- The right arm of a worn camera support: it reaches forward from a pivot root, then across to above the operator's hand.
- Datum: centre of the tube's rear end, arm level.
- Rear: a root spigot 36 mm long goes inside, turned to suit the bore; 6 mm cross pin 20 mm from the end.
- Spring bracket: bore 40.2 mm, sits from 341 to 371 mm forward, slides on from the rear; 6 mm cross pin at 355.
- Tip: the middle of a cuff sleeve, bore 40.4 and 42 long, belongs 551 forward, 278 inward and 142 up. A plug with an 11 mm spigot closes the end.
- Load: 172 N straight down at the cuff, with the arm anywhere from 75° down to 60° up.
- Every gram here has to be balanced by springs. Handled daily.
- Quantity: 60 a year.

The bracket and sleeve set 40 mm outside; the wall is mine to choose. Just in front of the bracket the load stands up to 0.36 m off, with the arm about 38° down, so the moment is 62 N m. A 1.2 mm wall has a modulus of 1,378 mm³, which gives 45 MPa. Even tripled at the edge of a hole that is well inside 6061-T6, and the tube weighs only about 320 g.

One bend reaches the hand: 366 mm straight, then 88° at 180 mm radius, then 160 mm straight for the cuff. The bend's plane is rolled 27° from level, which lifts the tip without a second bend. At 4.5 diameters the outer wall still stretches 20/180, or 11 %, so I go no tighter. Thin T6 tube breaks at about 10 %, so it is bent as T4 and then aged to T6.

The bracket's front 5 mm sits on the bend. There the tube's axis has already moved by 0.07 mm of the 0.1 mm clearance, and bending flattens the tube as well, so a bracket with a plain 40.2 mm bore can jam short of its place. I therefore ask the bracket's designer to open its bore to 41 mm over the front 6 mm. That leaves 0.43 mm for the flattening, and the other 24 mm of the bore still fit closely on the straight, round the cross pin. The tube stays as it is.

After bending and ageing it is drilled for the two cross pins, and with a row of three 5 mm holes along the top, then anodised black.

The part in build123d (millimetres):

```python
"""Right tube. The origin is the arm's pivot, with x outward, y forward and z up; the centre of the tube's rear end is at (0, 52, -24)."""

from math import degrees, radians, sin, tan
from build123d import *

X, Y, Z = Vector(1, 0, 0), Vector(0, 1, 0), Vector(0, 0, 1)
CRANK = 24
TUBE_D = 40
TUBE_WALL = 1.2
TUBE_START = 52
STRAIGHT, BEND_R, BEND_ANGLE, TAIL, BEND_ROLL = 418, 180, 88, 160, 27
TUBE_HOLES = (183, 247, 311)  # along the tube from the start of the bend
CROSS_PIN = 6
ROOT_PIN_Y = TUBE_START + 20
BRACKET_Y = 393
BRACKET_PIN_Y = 14


def outline(points, plane=Plane.XY):
    """A face through corners (x, y) or (x, y, radius)."""
    corners = []
    for before, here, after in zip([points[-1], *points], points, [*points[1:], points[0]]):
        p, a, b = (Vector(q[0], q[1]) for q in (here, before, after))
        a, b = (a - p).normalized(), (b - p).normalized()
        r, half = here[2] if len(here) > 2 else 0, radians(a.get_angle(b)) / 2
        corners.append([p + a * (r / tan(half)), p + (a + b).normalized() * (r / sin(half) - r), p + b * (r / tan(half))] if r else [p])
    edges = []
    for here, after in zip(corners, [*corners[1:], corners[0]]):
        if len(here) == 3:
            edges.append(Edge.make_three_point_arc(*here))
        if (after[0] - here[-1]).length > 1e-6:
            edges.append(Edge.make_line(here[-1], after[0]))
    face = Face(Wire(edges))
    return plane * (face if face.normal_at().Z > 0 else -face)


def turned(profile):
    """A solid about z from corners (diameter, z) or (diameter, z, radius)."""
    with BuildPart() as part:
        with BuildSketch(Plane.XZ):
            add(outline([(p[0] / 2, *p[1:]) for p in profile]))
        revolve(axis=Axis.Z)
    return part.part


def bore(start, way, d, depth, point=False):
    """What a drill takes out; with point, it ends in the drill's cone."""
    tip = depth + (d / 2 / tan(radians(70)) if point else 0)
    return Plane(start, z_dir=way) * turned([(0, 0), (d, 0), (d, depth), (0, tip)])


def tube_frame(side, angle, beyond=0):
    """On the tube's axis, so far round its bend: y along it, z square to the bend's plane."""
    centre = Pos(-side * BEND_R, 0, 0)
    return Pos(0, STRAIGHT, -CRANK) * Rot(0, side * BEND_ROLL, 0) * centre * Rot(0, 0, side * angle) * centre.inverse() * Pos(0, beyond, 0)


def tube_holes(side):
    """Start, way, diameter and depth: two for cross pins, and the row along the top of the bend and the straight beyond it."""
    pins = [(Vector(TUBE_D / 2, y, -CRANK), -X, CROSS_PIN, TUBE_D + 1) for y in (ROOT_PIN_Y, BRACKET_Y + BRACKET_PIN_Y)]
    arc = radians(BEND_ANGLE) * BEND_R
    frames = [Plane(tube_frame(side, degrees(min(s, arc) / BEND_R), max(s - arc, 0))) for s in TUBE_HOLES]
    tops = [Plane(frame.origin, z_dir=Z - frame.y_dir * frame.y_dir.Z) for frame in frames]
    return pins + [(top.origin + top.z_dir * (TUBE_D / 2), -top.z_dir, 5, 6) for top in tops]


spots = [tube_frame(1, *at).position for at in ((0,), (BEND_ANGLE / 2,), (BEND_ANGLE,), (BEND_ANGLE, TAIL))]
with BuildPart() as tube:
    with BuildLine():
        Line((0, TUBE_START, -CRANK), spots[0])
        ThreePointArc(*spots[:3])
        Line(*spots[2:])
    with BuildSketch(Plane((0, TUBE_START, -CRANK), x_dir=Z, z_dir=Y)):
        Circle(TUBE_D / 2)
        Circle(TUBE_D / 2 - TUBE_WALL, mode=Mode.SUBTRACT)
    sweep()
    add([bore(start - way, way, d, depth + 1) for start, way, d, depth in tube_holes(1)], mode=Mode.SUBTRACT)

result = tube.part
```
